- Joins a small circuit board to conductors moulded into a housing. Each unit has six, so 1,200,000 are needed a year.
- Heights are in mm from the board's top face, distances from the board's edge.
- The conductor is a tinned strip, 3.2 mm wide. It starts 0.8 mm beyond the edge, with its top at height 1.2.
- This height may be off by 0.3 mm. Board and housing also expand differently between -40 °C and about 130 °C, and the soldered joints must not take the strain.
- Neighbouring joints are 4.3 mm apart, centre to centre.
- Soft gel covers everything to height 2.9; the part has to stay below its surface.
- Current: 8 A continuous.

The part has to carry 8 A and still give way. Copper strip, 0.2 mm thick and 2.5 mm wide, does both: 10 mm of it has 0.34 milliohm and loses 0.02 W.

Laid straight across the gap, such a strip would push and pull directly on its solder joints. So it rises in an arch between its two feet. The legs stand 2 mm apart, and their bending takes up both the height error and the movement with heat. The arch is 2.5 mm high, 0.4 mm below the gel's surface.

The feet are flat for soldering, with one 1.2 mm above the other to suit the step. The whole link is 6.4 mm long. Its width leaves 0.35 mm of conductor on each side for the solder and 1.8 mm to the next link.

It is stamped and bent from strip, then tinned. The inner bend radius is 0.3 mm, one and a half thicknesses, so the copper doesn't crack.

The model, in CadQuery:

```python
"""Link. Heights (z) are from the board's top face. x = 0 is the middle of the link's length,
0.3 mm beyond the board's edge, and x runs towards the conductor."""

import cadquery as cq

PARTING = 17.5
BOARD_T = 0.8
BOND_T = 0.1
SINK_Z = 16
BOARD_TOP = SINK_Z + BOND_T + BOARD_T
LINK_W = 2.5
LINK_T = 0.2
LINK_R = 0.3
LINK_H = 2.5
LINK_SPAN = 2
LINK_L = 6.4
STRIP = 0.6
TRACK_TOP = PARTING + STRIP


def link_path():
    low, crown, high = LINK_T / 2, LINK_H - LINK_T / 2, TRACK_TOP - BOARD_TOP + LINK_T / 2
    return [(-LINK_L / 2, low), (-LINK_SPAN / 2, low), (-LINK_SPAN / 2, crown), (LINK_SPAN / 2, crown), (LINK_SPAN / 2, high), (LINK_L / 2, high)]


points = link_path()
thickness = LINK_T
width = LINK_W
radius = LINK_R

# Upper and lower skins of the strip, half a thickness either side of the path
half = thickness / 2
sides = (0, -1, -1, 1, 1, 0)
upper = [(x + s * half, z + half) for (x, z), s in zip(points, sides)]
lower = [(x - s * half, z - half) for (x, z), s in zip(points, sides)]

# Inside and outside corners of the four bends
inside = [upper[1], lower[2], lower[3], upper[4]]
outside = [lower[1], upper[2], upper[3], lower[4]]

result = (
    cq.Workplane("XZ")
    .workplane(offset=-width / 2)
    .polyline(upper + lower[::-1])
    .close()
    .extrude(width)
)
for corners, r in ((inside, radius), (outside, radius + thickness)):
    for x, z in corners:
        result = result.edges(cq.selectors.NearestToPointSelector((x, 0, z))).fillet(r)
```
